Needed: the digging edge of a toy excavator bucket, 1,500 a year. It is the flat floor board at the mouth.

Datum: the middle of its side slots, x pointing into the bucket.
- Side walls 44 mm apart, 3 mm thick, each with a slot 7.2 × 3.05 mm along x.
- Behind it, the next shell board's inner edge is at x 16.8, level with the lip's upper face. Dried chickpeas must not wedge between them.
- In front, the side walls' tips reach x −17.4 and should stay ahead of the lip.

With a thumb stalled on the control, the front edge can be pressed on the table with about 17 N.

At the back, the board ends 16.5 mm behind the slots' middle. That leaves about 0.4 mm to the next board: too little for a chickpea to wedge in, enough to assemble. At the front it ends 16 mm ahead, 1.4 mm behind the tips of the side walls, so the tips enter the load before the wide edge does.

That makes a plate 32.5 mm deep and 44 mm between shoulders, with a 7 mm tab at each side, glued with PVA.

Treating it as a beam between the sides, 17 N in the middle gives 17 × 44 / 4 = 187 N·mm. On a section of 32.5 × 3 mm that is about 4 MPa, which is low for MDF. The 3 mm board that fits the slots therefore serves without a stiffener, and the laser's square edge is left as cut.

The model, in build123d:

```python
"""Bucket lip."""

from math import cos, radians, sin, tan
from build123d import *

T = 3
TAB_LEAD = 0.4
BUCKET_GAP = 44
SHELL_R = 27
SLAT_TURN = 48
SLATS = 4
LIP_END_X = -27
LIP_TAB_X = -11
SLAT_TAB = 7


def polar(radius, angle):
    return Vector(radius * cos(radians(angle)), radius * sin(radians(angle)))


LIP_ROOT = polar(SHELL_R / cos(radians(SLAT_TURN / 2)), 90 - (SLATS - 0.5) * SLAT_TURN)


def tabs(length, places):
    """Tabs with a lead-in, each from the middle of its root toward an angle."""
    half = length / 2
    with BuildSketch() as sketch:
        with Locations([Location(Vector(root), angle) for root, angle in places]):
            Polygon((0, -half), (T - TAB_LEAD, -half), (T, TAB_LEAD - half), (T, half - TAB_LEAD), (T - TAB_LEAD, half), (0, half), align=None)
    return sketch.sketch


def both_sides(width, x=0):
    """Places of a tab on each side of a cross plate."""
    return [((x, side * width / 2), side * 90) for side in (-1, 1)]


root = LIP_ROOT.X - T / 2 * tan(radians(SLAT_TURN / 2))
with BuildPart() as lip:
    with BuildSketch():
        with Locations(((root + LIP_END_X) / 2 - LIP_TAB_X, 0)):
            Rectangle(root - LIP_END_X, BUCKET_GAP)
        add(tabs(SLAT_TAB, both_sides(BUCKET_GAP)))
    extrude(amount=T / 2, both=True)

result = lip.part
```
